Needed: twelve a year of a fixed, see-through guard low in the side of a robot cell. Datum: x = 0 at the edge of the neighbouring pane; z = 0 at the underside of the metal angle behind the lower edge.

- Room: a post at x = 458.5; a hinged guard's lower edge at z = 391.5. Leave no gap wider than 5 mm.
- Fixing: M5 threads in the angle at x = 78.5 and 378.5, z = 24, and in an aluminium stay at x = 228.5, z = 218.5 and 318.5.
- The worst thing that can fly is a 62 g steel shaft at 7.5 m/s.
- It must not shatter.
- Operators look through it under bright light.
- Temperature 15 to 35 °C; the pane may be fitted at either end of that range.

A flung shaft carries ½ × 0.062 × 7.5² = 1.7 J. Acrylic could crack at a screw hole, so I choose polycarbonate, which gives instead of shattering. The sheet is 6 mm thick and tinted against glare.

The pane is flat, so a router cuts outline and holes in one pass. It measures 455.5 × 387 mm. That leaves 1 mm to the neighbouring pane, 2 mm to the post and 3 mm to the hinged guard. The corners are rounded by 3 mm.

The holes are 6.6 mm for M5 screws, 0.8 mm of play all round. Polycarbonate grows about 0.04 mm per metre and kelvin more than aluminium. Over the 300 mm between the lower screws and 20 K that is 0.24 mm, so the pane can move without straining its holes.

The model, in CadQuery:

```python
"""Short pane. The brief's x = 0 is x = 321.5 here, and its z = 0 is z = 751.5."""

import cadquery as cq


def grid(firsts, seconds):
    return [(a, b) for a in firsts for b in seconds]


CLEAR = {3: 3.4, 4: 4.5, 5: 5.5, 6: 6.6, 8: 9, 10: 11, 12: 13.5}
DEPTH = 1800
POST = 120
SIDE_SPAN = DEPTH - 2 * POST
BASE_TOP = 750
HEAD_Z = 1958
SHEET = 1.5
PANE_SCREW_UP = 24
SIDE_PANE_SCREWS = [-700, -400, -80, 80, 400, 700]
PANE_T = 6
PANE_GAP = 2
PANE_Z = (753, 1953)
PANE_SPLIT = 1140
GUARD_RAIL_Z = 1360
PANE_ROWS = [BASE_TOP + SHEET + PANE_SCREW_UP, GUARD_RAIL_Z, HEAD_Z - SHEET - PANE_SCREW_UP]
STRIP_SEAM = 322  # the low left pane is in two for the router's table
STAYS_X = [-730, -362.5, 160, 550]
STAY_SCREWS = [970, 1070]

x = (STRIP_SEAM + 0.5, SIDE_SPAN / 2 - PANE_GAP)
z = (PANE_Z[0], PANE_SPLIT)
drilled = grid(SIDE_PANE_SCREWS[4:], PANE_ROWS[:1]) + grid(STAYS_X[3:], STAY_SCREWS)

pane = (
    cq.Workplane("XZ")
    .moveTo((x[0] + x[1]) / 2, (z[0] + z[1]) / 2)
    .rect(x[1] - x[0], z[1] - z[0])
    .extrude(-PANE_T)
    .edges("|Y")
    .fillet(3)
)
screws = cq.Workplane("XZ").pushPoints(drilled).circle(CLEAR[6] / 2).extrude(-PANE_T)

result = pane.cut(screws)
```
